The body of a toy farm wagon (100,000 a year) holds 150 ml of grain or damp sand, bears 10 N and must be light. From the ground under the middle of its rear end (x forward, z up) it carries a 2.4 mm axle with 2.55 mm ends at x 20.5, z 13.25, between hubs 46.8 mm apart; a steering bolster at x 105.5, with an 8.3 mm hole, an 18 mm top face at z 31.5 and its underside at z 27.5, kept on by an ISO 7089 M6 washer that 70 N on the drawbar loads with 400 N; and a tailgate 66.3 mm wide at its foot and 67.3 mm at its top. Shut, the gate fills x 0 to 2.4 and z 39.4 to 61.5; it swings 90 degrees about x 9.5, z 55 on 3 mm rivet shoulders, 33.35 to 36.15 mm off centre, and each ear's nose lies 8 mm ahead of that axis and 3 mm below.

The body is one zinc die casting, so tray, axle legs and kingpin need no joints. Two slides form the ribbed sides. The walls are 1.2 mm at the rim and thicken downward with the core's draft; the floor is 1.3 mm. At 22.7 mm deep it holds about 185 ml.

The kingpin is 8 mm, stepped to a hollow 6.2 mm end that is spun to 7.7 mm over the washer. Its shoulder at z 27.2 leaves the bolster 0.3 mm of play. An 18 mm ring round it takes the tilting load, and a deep rib ties that ring to the front sill. Another joins the two 2 mm rear legs.

A stop on each side wall, from x 2.4 to 6.5, holds the shut gate on its rear face and catches the ear's nose on its front face at 90 degrees. Raised seats round the 3.2 mm rivet holes leave 0.2 mm under the heads. These holes and the 2.75 mm axle holes are drilled in line.

CAD program (FreeCAD, mm):

```python
"""Box. Origin: on the ground, under the middle of the rear end."""

import FreeCAD as App
import Part
from FreeCAD import Vector
from math import radians, tan

LENGTH, WIDTH, TOP, FLOOR, SKIRT = 125, 70.5, 61.5, 38.8, 34.5
WALL, CORNER_R, END_R, EDGE_R, FILLET = 1.2, 2.5, 1, 0.4, 0.6
SILL_Z, SILL_FLAT, SILL_END_Z = 32, 44, 35.5
RAIL_H, RAIL_OUT = 2, 0.7
RIM_R, RIM_OUT, RIM_DROP = 0.5, 0.3, 0.6  # bead along the top of each side
RIB_X, RIB_PITCH, PANELS, RIB_R, RIB_DROP, BRACE_R = 7.2, 27.2, 4, 0.6, 1.2, 0.5
PLANKS, PLANK_W, PLANK_LINE_R = 12, 5.5, 0.25
FLOOR_T, SILL_T = 1.3, 1.6
BEAM_T, BEAM_H, BEAM_X = 1.1, 2, (49, 78)  # ribs under the floor
BEARER_T = 2  # deep ribs that brace the rear legs and the steering pad
STOP_TOP, STOP_OUT = 48.5, 2  # the tailgate's stops inside the side walls
DRAFT, CORE_DRAFT, POCKET_DRAFT, RELIEF_DRAFT = 1, 1.2, 3, 15
REAR_X, FRONT_X = 20.5, 105.5
LEG_W, LEG_T, LEG_Y = 14, 2, 22
LEG_FOOT, LEG_R = 6, 6  # the legs' ends below the axle
AXLE_HOLE = 2.75
PAD_D, PAD_WALL, PAD_Z = 18, 1.6, 31.5  # ring on which the box rides on the bolster's turntable
KING_D = 8
KING_PLAY = 0.3
SPIGOT_D, KING_BORE, KING_BORE_DEPTH = 6.2, 3.2, 11  # its hollow end
KING_HEAD_D, KING_HEAD_H = 7.7, 1.4  # spun over the washer
WASHER_T = 1.6
PLATE_TOP = 30
PLATE_T = 2.5
GATE_T = 2.4
PIVOT_X, PIVOT_Z = 9.5, 55
NOSE_DROP = 3
RIVET_HEAD_D = 4.5
WALL_HOLE = 3.2
RIVET_SEAT = 0.7
TYRE_D = 26.5


def rise(run, degrees):
    return run * tan(radians(degrees))


HALF, UNDER, AXLE_Z = WIDTH / 2, FLOOR - FLOOR_T, TYRE_D / 2
INNER = HALF - WALL - rise(TOP - FLOOR, CORE_DRAFT)  # half the width of the floor
PLATE_UNDER = PLATE_TOP - PLATE_T
KING_SHOULDER = PLATE_UNDER - KING_PLAY
KING_NECK = KING_SHOULDER - WASHER_T


def cross_hole(x, z, diameter):
    """A hole drilled in line from both sides."""
    return Part.makeCylinder(diameter / 2, 2 * WIDTH, Vector(x, -WIDTH, z), Vector(0, 1, 0))


def mirrored(shape):
    """The same shape on the other side of the box."""
    return shape.mirror(Vector(0, 0, 0), Vector(0, 1, 0))


def polygon(points):
    """A flat face with these corners."""
    return Part.Face(Part.makePolygon(points + points[:1]))


def rounded_rect(x, z, length, width, radius):
    """A level outline with round corners, centred on (x, 0, z)."""
    dx, dy = length / 2 - radius, width / 2 - radius
    corners = [(dx, dy, 0), (-dx, dy, 90), (-dx, -dy, 180), (dx, -dy, 270)]
    arcs = [
        Part.makeCircle(radius, Vector(x + cx, cy, z), Vector(0, 0, 1), angle, angle + 90)
        for cx, cy, angle in corners
    ]
    edges = []
    for arc, following in zip(arcs, arcs[1:] + arcs[:1]):
        edges += [arc, Part.makeLine(arc.Vertexes[-1].Point, following.Vertexes[0].Point)]
    return Part.Wire(edges)


def rounded_block(x, z, length, width, radius, height, draft):
    """A block with round corners that narrows from z, upwards or (height < 0) downwards."""
    inset = rise(abs(height), draft)
    start = rounded_rect(x, z, length, width, radius)
    end = rounded_rect(x, z + height, length - 2 * inset, width - 2 * inset, radius - inset)
    return Part.makeLoft([start, end], True, True)


def block(x, y, z, length, width, height, draft):
    """A block that narrows from z, upwards or (height < 0) downwards."""
    a, b, h = length / 2, width / 2, abs(height)
    inset = rise(h, draft)
    wedge = Part.makeWedge(-a, 0, -b, inset - b, inset - a, a, h, b, b - inset, a - inset)
    wedge.rotate(Vector(0, 0, 0), Vector(1, 0, 0), 90 if height > 0 else -90)
    wedge.translate(Vector(x, y, z))
    return wedge


def bead(start, end, radius):
    """A round rib with ball ends on the right-hand wall, between two points (x, z)."""
    start, end = (Vector(x, -HALF, z) for x, z in (start, end))
    diagonal = radius * 0.5**0.5
    along, across = (end - start).normalize(), Vector(0, 1, 0)
    tail, tip = start - along * radius, end + along * radius
    shoulder_1, shoulder_2 = start + across * radius, end + across * radius
    profile = Part.Wire([
        Part.Arc(tail, start + (across - along) * diagonal, shoulder_1).toShape(),
        Part.makeLine(shoulder_1, shoulder_2),
        Part.Arc(shoulder_2, end + (across + along) * diagonal, tip).toShape(),
        Part.makeLine(tip, tail),
    ])
    return Part.Face(profile).revolve(start, along, 360)


def leg_section(z):
    """Width and thickness of an axle leg at that height."""
    grown = 2 * rise(z - AXLE_Z, DRAFT)
    return LEG_W + grown, LEG_T + grown


def legs(x, top):
    """The two legs that carry an axle."""
    foot = AXLE_Z - LEG_FOOT
    width, thickness = leg_section(top)
    leg = block(x, LEG_Y, top, width, thickness, foot - top, DRAFT)
    ends = [e for e in leg.Edges if e.BoundBox.ZMax < foot + 0.1 and e.BoundBox.XLength < 0.1]
    leg = leg.makeFillet(LEG_R, ends)
    return [leg, mirrored(leg)]


def bearer(x, length, width):
    """A rib under the middle of the floor, as deep as the sills."""
    return block(x, 0, UNDER, length, width, SILL_Z - UNDER, POCKET_DRAFT)


def load_space():
    """The room inside the box, open to the rear."""
    room = rounded_block(
        0, TOP, 2 * (LENGTH - WALL), WIDTH - 2 * WALL, CORNER_R - WALL, FLOOR - TOP, CORE_DRAFT
    )
    return room.makeFillet(FILLET, [e for e in room.Edges if e.CenterOfMass.z < FLOOR + 0.01])


def side_details():
    """What the right-hand wall carries: bottom rail, top bead, uprights, braces, rivet seat and the tailgate's stop."""
    ribs = [RIB_X + k * RIB_PITCH for k in range(PANELS + 1)]
    foot, head, inset = SKIRT + RAIL_H, TOP - RIB_DROP, 1.5 * BRACE_R
    rail = Part.makeBox(
        LENGTH - CORNER_R - END_R, RAIL_OUT, RAIL_H, Vector(0, -HALF - RAIL_OUT, SKIRT)
    )
    outer = [e for e in rail.Edges if e.CenterOfMass.y < -HALF - RAIL_OUT + 0.01]
    rail = rail.makeFillet(FILLET, outer)
    rim = bead((END_R, TOP - RIM_DROP), (LENGTH - CORNER_R, TOP - RIM_DROP), RIM_R)
    rim.translate(Vector(0, RIM_R - RIM_OUT, 0))
    details = [rim]
    for x in ribs:
        details.append(bead((x, foot - RAIL_H / 2), (x, head), RIB_R))
    details.append(bead((ribs[1] - inset, foot), (ribs[0] + inset, head - BRACE_R), BRACE_R))
    details.append(bead((ribs[-2] + inset, foot), (ribs[-1] - inset, head - BRACE_R), BRACE_R))
    seat = Part.makeCone(
        RIVET_HEAD_D / 2,
        RIVET_HEAD_D / 2 - rise(RIVET_SEAT, RELIEF_DRAFT),
        RIVET_SEAT,
        Vector(PIVOT_X, -HALF, PIVOT_Z),
        Vector(0, -1, 0),
    )
    length, width = PIVOT_X - NOSE_DROP - GATE_T, STOP_OUT + WALL
    stop = block(
        GATE_T + length / 2, -INNER - WALL + width / 2, FLOOR, length, width, STOP_TOP - FLOOR, DRAFT
    )
    return rail.multiFuse(details + [seat, stop])


def kingpin():
    """The steering pad, and the stepped, hollow kingpin with its end spun over."""
    lean, end = rise(UNDER - PAD_Z, 2 * DRAFT), KING_NECK - KING_HEAD_H
    pad, post, spigot, bore, head = PAD_D / 2, KING_D / 2, SPIGOT_D / 2, KING_BORE / 2, KING_HEAD_D / 2
    roof = end + KING_BORE_DEPTH
    ring_profile = [(pad - PAD_WALL - lean, UNDER), (pad - PAD_WALL, PAD_Z), (pad, PAD_Z), (pad + lean, UNDER)]
    pin_profile = [
        (0, UNDER), (0, roof), (bore - rise(KING_BORE_DEPTH, 2 * DRAFT), roof), (bore, end),  # bore
        (head, end), (head, KING_NECK), (spigot, KING_NECK), (spigot, KING_SHOULDER),  # head and spigot
        (post - rise(PAD_Z - KING_SHOULDER, DRAFT), KING_SHOULDER), (post + rise(UNDER - PAD_Z, DRAFT), UNDER),
    ]
    ring, pin = (
        polygon([Vector(FRONT_X + r, 0, z) for r, z in profile]).revolve(
            Vector(FRONT_X, 0, 0), Vector(0, 0, 1), 360
        )
        for profile in (ring_profile, pin_profile)
    )
    brim = [e for e in pin.Edges if e.BoundBox.ZMax < end + 0.1 and e.BoundBox.XLength > SPIGOT_D]
    return [ring, pin.makeFillet(FILLET, brim)]


drilled = True

front = LENGTH - rise(TOP - SILL_Z, DRAFT)

# Tray with round front corners and a rounded rim
outline = [(0, TOP), (0, UNDER), (rise(UNDER - SILL_Z, DRAFT), SILL_Z), (front, SILL_Z), (LENGTH, TOP)]
box = polygon([Vector(x, -HALF, z) for x, z in outline]).extrude(Vector(0, WIDTH, 0))
corners = [e for e in box.Edges if e.BoundBox.XMin > front - 0.1 and e.BoundBox.YLength < 0.1]
box = box.makeFillet(CORNER_R, corners).cut(load_space())
rim = [e for e in box.Edges if e.CenterOfMass.z > TOP - 0.01 and e.CenterOfMass.x > END_R]
box = box.makeFillet(EDGE_R, rim)
elevation = Part.makeBox(2 * LENGTH, 2 * WIDTH, TOP, Vector(0, -WIDTH, 0))
rear_top = [e for e in elevation.Edges if e.CenterOfMass.z > TOP - 0.01 and e.CenterOfMass.x < 0.01]
box = box.common(elevation.makeFillet(END_R, rear_top))

# Hollow underside; the sills slope up to the skirts, the rear one a little higher
pocket = rounded_block(
    front / 2, SILL_Z, front - 2 * SILL_T, 2 * INNER + EDGE_R, END_R, UNDER - SILL_Z, POCKET_DRAFT
)
slope = polygon([
    Vector(0, SILL_FLAT / 2, SILL_Z),
    Vector(0, HALF, SILL_Z),
    Vector(0, HALF, SKIRT),
    Vector(0, HALF - CORNER_R, SKIRT),
]).extrude(Vector(LENGTH, 0, 0))
rear_slope = polygon([
    Vector(0, SILL_FLAT / 2, SILL_Z),
    Vector(0, INNER + rise(SILL_END_Z - SILL_Z, POCKET_DRAFT), SILL_Z),
    Vector(0, INNER, SILL_END_Z),
]).extrude(Vector(2 * SILL_T, 0, 0))
box = box.cut(pocket)
for tool in (slope, rear_slope):
    box = box.cut(tool).cut(mirrored(tool))

# Both sides, and the plank lines on the floor
side = side_details()
box = box.fuse(side).fuse(mirrored(side)).removeSplitter()
plank_lines = [
    Part.makeCylinder(
        PLANK_LINE_R,
        LENGTH - GATE_T - CORNER_R,
        Vector(GATE_T, (k - PLANKS / 2) * PLANK_W, FLOOR),
        Vector(1, 0, 0),
    )
    for k in range(1, PLANKS)
]
box = box.cut(Part.makeCompound(plank_lines))

# Ribs, bearers, rear legs and kingpin under the floor
long_ribs = [
    block(front / 2, y, UNDER, front - SILL_T, BEAM_T, -BEAM_H, POCKET_DRAFT) for y in (-LEG_Y, LEG_Y)
]
cross_ribs = [
    block(x, 0, UNDER, BEAM_T, WIDTH - WALL, -BEAM_H, POCKET_DRAFT) for x in (REAR_X, *BEAM_X, FRONT_X)
]
pad, sill = FRONT_X + (PAD_D - PAD_WALL) / 2, front - SILL_T / 2
bearers = [
    bearer(REAR_X, BEARER_T, 2 * LEG_Y),
    bearer((pad + sill) / 2, sill - pad, BEARER_T),
]
box = box.multiFuse(long_ribs + cross_ribs + bearers + legs(REAR_X, UNDER) + kingpin()).removeSplitter()
underside = [f for f in box.Faces if f.BoundBox.ZMin > UNDER - 0.1 and f.BoundBox.ZMax < UNDER + 0.1]
box = box.makeFillet(EDGE_R, [e for f in underside for e in f.Edges])
if drilled:
    box = box.cut(cross_hole(PIVOT_X, PIVOT_Z, WALL_HOLE)).cut(cross_hole(REAR_X, AXLE_Z, AXLE_HOLE))

result = box
Part.show(result)
```
